At the top of a robot's tower, a sliding mast needs its upper guide held firmly. Design the piece that holds it; 60 a year, outdoors; a sheet shroud stands round it but is open at the top, so rain falls on it.

Measure from the mast's axis, x forward. The mast is 60 mm in x by 80 in y and must never touch your part. The guide is a plastic block, 15 mm thick, that lies on top from x -115 to 47 and y ±90. It has M6 screws at x -100 and 30, y ±72.

Below is the tower, an upright steel channel of 3 mm sheet that is open to the front. Its back is at x -167, its sides are at y ±218, and they end at x 30. The shroud's inside is at x 53 in front, with its corners cut at 45 degrees by 12.8 mm, and at y ±220.

A knock on the raised head pushes the guide sideways with 1.45 kN.

The 1.45 kN acts in the plane of the guide, so a flat plate across the channel's top takes it along its stiffest direction. It also ties the open channel's two sides together. I cut it from S355 by laser and weld it to the channel's edges. Because rain reaches it, it is painted with the tower after welding, with the four threads masked.

6 mm is set by the threads. Four M6 holes, tapped straight through, get one diameter of engagement, and each screw's share is below 500 N.

The plate measures 216 by 436 mm and matches the channel at the back and sides. It reaches 19 mm ahead of the channel's sides, to x 49, so that the guide is supported over its whole depth. That stops 4 mm short of the shroud. The front corners are cut off by 20 mm to stay clear of the shroud's slanted corners.

The mast passes through a 66 by 86 mm opening with 3 mm free all round, so only the guide touches it.

The part in CadQuery (millimetres):

```python
"""Upper shelf. The mast's axis stands at x -245, y 0; z runs up from the plate's underside."""

import cadquery as cq

SKIN = 2
TOWER_WEB = -412
TOWER_OUT = 218
TOWER_T = 3
SHELF_T = 6
SHROUD_FRONT = -190
SHROUD_FACET = 14
MAST_X = -245
MAST = (60, 80)
GUIDE_SCREWS = ((-345, -72), (-345, 72), (-215, -72), (-215, 72))

rear = TOWER_WEB
out = TOWER_OUT
corner = 2 * TOWER_T

front, facet = SHROUD_FRONT - 3 * SKIN, SHROUD_FACET + 6

mast_opening = (
    cq.Workplane("XY")
    .center(MAST_X, 0)
    .rect(MAST[0] + 2 * 3, MAST[1] + 2 * 3)
    .extrude(SHELF_T)
    .edges("|Z")
    .fillet(4)
)

plate = (
    cq.Workplane("XY")
    .polyline([(rear, -out), (front - facet, -out), (front, facet - out), (front, out - facet), (front - facet, out), (rear, out)])
    .close()
    .extrude(SHELF_T)
    .edges("|Z and <X")
    .fillet(corner)
    .cut(mast_opening)
    .faces(">Z")
    .workplane(origin=(0, 0, 0))
    .pushPoints(GUIDE_SCREWS)
    .hole(6)
)

result = plate
```
